Between a rocking crank and a sliding 5 mm pull rod we need a small joint, 1,600 a year, greased, in a dry housing.

Datum: the axis of the crank pin, a plain stainless pin of 2.5 mm. The pin sits in a fork 5.3 mm wide, whose floor is 4.2 mm above the datum; the joint swings about 42° each way in it without touching. The rod hangs below. It has an M3 thread 9.5 mm deep, and its top face stands 5 mm under the pin when set. Turning the rod adjusts the tension of a cord, so leave it some travel upward, and the setting must not creep.

The pull is 100 N in normal use, about 210 N at the current limit and 350 N if the motor stalls.

The pin turns in this part under load, so it is its own bearing: phosphor bronze on stainless steel, with no bush to fit. The eye is 2.53 mm, 0.03 over the pin. At stall it bears with 350 / (2.5 x 5) = 28 MPa.

The head is a plain 5 mm cylinder, so it turns from bar in line with the stud. It reaches 3 mm above the pin, and with its edge chamfered the corner swings at 3.7 mm, inside the 4.2 mm floor.

The shoulder is 3.5 mm below the pin. That leaves 1.5 mm above the rod, three turns of M3, for taking up the cord. The stud is 9 mm long, with 7.5 mm in the rod as set. A nylon patch on its thread holds the setting.

The weakest section is the 2.3 mm thread relief: 350 / 4.15 mm² = 84 MPa.

The part in OpenSCAD (millimetres):

```openscad
// Rod end. A bronze eye on the crank pin; a nylon patch on its M3 stud keeps the rod as it is set

$fn = 96;

EDGE = 0.3;
EYE_D = 2.53;
ROD_D = 5;
END_TOP = 3;
END_NECK = 3.5;
END_STUD = 9;
END_RELIEF = 1.1;
END_RELIEF_D = 2.3;

r = ROD_D / 2;
stud = 3 / 2;
relief = END_RELIEF_D / 2;
tip = -END_NECK - END_STUD;

difference() {
    rotate_extrude()
        polygon([
            [0, tip],
            [stud - EDGE, tip],
            [stud, tip + EDGE],
            [stud, -END_NECK - END_RELIEF],
            [relief, -END_NECK - END_RELIEF],
            [relief, -END_NECK],
            [r, -END_NECK],
            [r, END_TOP - EDGE],
            [r - EDGE, END_TOP],
            [0, END_TOP]
        ]);
    rotate([90, 0, 0])
        cylinder(d = EYE_D, h = 2 * ROD_D, center = true);
}
```
